Two air chambers lie one above the other in a gripper, and this part keeps them apart while a piston rod passes through. Measure from the rim of the lower cylinder, z up, on the axis.

- Lower cylinder: 34 mm bore, rim 37.9 across at z = 0.
- Housing: 38 mm bore up to a web at z = 1.6; the web has a 29 mm hole and ends at z = 5.9.
- Rod: 11.93 mm before plating, stroke 11 mm, guided by a bush 16 across and 10 long.
- On the rod a hub, 23 across, comes down to z = 13.6.
- Six links, 2.5 mm thick and pinned to the hub, lean outwards over this part's rim. With the hub down, they lean 40° from the axis, and the underside of each is 12.7 mm from the axis at z = 19.7.
- A ring piston with a 28 mm inner running diameter slides round this part from z = 5.9; its guide reaches z = 18.7.
- Either chamber may hold 7 bar while the other is vented.
- -28 to 80 °C; 300 pieces a year.

The rod, the ring piston and the housing must share one axis. Boss, pilot, seal pocket and bush seat are therefore turned in one chucking, from 6061-T6.

- A flange 36.6 mm across and 1.5 mm thick is trapped between rim and web with 0.1 mm of play, so no screws are needed. Air from below lifts it with 0.7 × 547 = 383 N, under 3 MPa of shear at its root.
- An O-ring groove in the 28.92 mm pilot seals the web's hole. A pocket at z = 1 holds the rod seal, with the bush directly above it.
- Above the web the outside is a 28 mm boss, up to z = 19.7, on which the ring piston runs.
- The boss is hollowed to a 24 mm cup with its floor at z = 13, so the hub can sink in with 0.5 mm to spare when air has lifted this part by its 0.1 mm of play. The cup's wall is 2 mm. Its mouth is bevelled, 1.1 mm across and 1.3 mm deep, and so clears the links by 0.2 mm.
- The bush seat is masked from the hard coat, which would otherwise alter the press fit.

The model, in CadQuery:

```python
"""Gland."""

import cadquery as cq

EDGE = 0.3                      # edge break and lead-in
SEAM_EDGE = 0.2
GROOVE_W = 2.0
GROOVE_H = 1.3
STATIC_W, STATIC_H = 2.1, 1.15              # the groove of a static seal: 23 % squeeze
SEAL_LEAD = (0.4, 1.1)          # 20 degree lead-in that a seal passes: across, along
PILOT_PLAY = 0.08               # on diameter; 0.03 once both faces have their hard coat
TOWER_TOP_Z = 25.8              # the lower cylinder's rim, z = 0 of the model; this, BOSS_TOP_Z and RING_Z count from the gripper's mounting face
FLANGE_D, FLANGE_H, FLANGE_PLAY = 36.6, 1.5, 0.1                # the gland is shut in between the lower cylinder's rim and the housing's web
GLAND_D, GLAND_GROOVE_Z, GLAND_LIP_D, ROD_SEAL_Z = 29, 2.8, 12.3, 1
BOSS_D, BOSS_TOP_Z, CUP_D, CUP_LEAD = 28, 45.5, 24, (1.1, 1.3)  # the ring piston runs on the gland's boss; the hub sinks into it, and CUP_LEAD clears the links
BUSH_D = 16
BUSH_L = 10
BUSH_Z = ROD_SEAL_Z + GROOVE_W
ROD_D = 12
ROD_PLAY = 0.07
RING_Z = 31.7


def groove(r, z, depth, width=GROOVE_W):
    """The corners of a groove in a turned face of radius r, going up."""
    return [(r, z), (r + depth, z), (r + depth, z + width), (r, z + width)]


def section(points):
    """Half the section of a turned shape, from (radius, height) corners."""
    return cq.Workplane("XZ").polyline(points).close()


ROD_R = (ROD_D - ROD_PLAY) / 2
GLAND_R, SEAT_TOP, CUP_FLOOR, GLAND_TOP = (GLAND_D - PILOT_PLAY) / 2, RING_Z - TOWER_TOP_Z - FLANGE_PLAY, BUSH_Z + BUSH_L, BOSS_TOP_Z - TOWER_TOP_Z
GLAND_OUTSIDE = [(FLANGE_D / 2 - SEAM_EDGE, 0), (FLANGE_D / 2, SEAM_EDGE), (FLANGE_D / 2, FLANGE_H), (GLAND_R, FLANGE_H), (GLAND_R, SEAT_TOP - EDGE),
                 (BOSS_D / 2, SEAT_TOP), (BOSS_D / 2, GLAND_TOP - SEAL_LEAD[1]), (BOSS_D / 2 - SEAL_LEAD[0], GLAND_TOP)]
GLAND_INSIDE = [(GLAND_LIP_D / 2, 0), (GLAND_LIP_D / 2, ROD_SEAL_Z), (ROD_R + GROOVE_H, ROD_SEAL_Z), (ROD_R + GROOVE_H, BUSH_Z), (BUSH_D / 2, BUSH_Z),
                (BUSH_D / 2, CUP_FLOOR - EDGE), (BUSH_D / 2 + EDGE, CUP_FLOOR), (CUP_D / 2, CUP_FLOOR), (CUP_D / 2, GLAND_TOP - CUP_LEAD[1]), (CUP_D / 2 + CUP_LEAD[0], GLAND_TOP)]
GLAND_GROOVE = groove(GLAND_R, GLAND_GROOVE_Z, PILOT_PLAY / 2 - STATIC_H, STATIC_W)

gland = section(GLAND_OUTSIDE + GLAND_INSIDE[::-1]).revolve(360, (0, 0, 0), (0, 1, 0))
gland = gland.cut(section(GLAND_GROOVE).revolve(360, (0, 0, 0), (0, 1, 0)))

result = gland
```
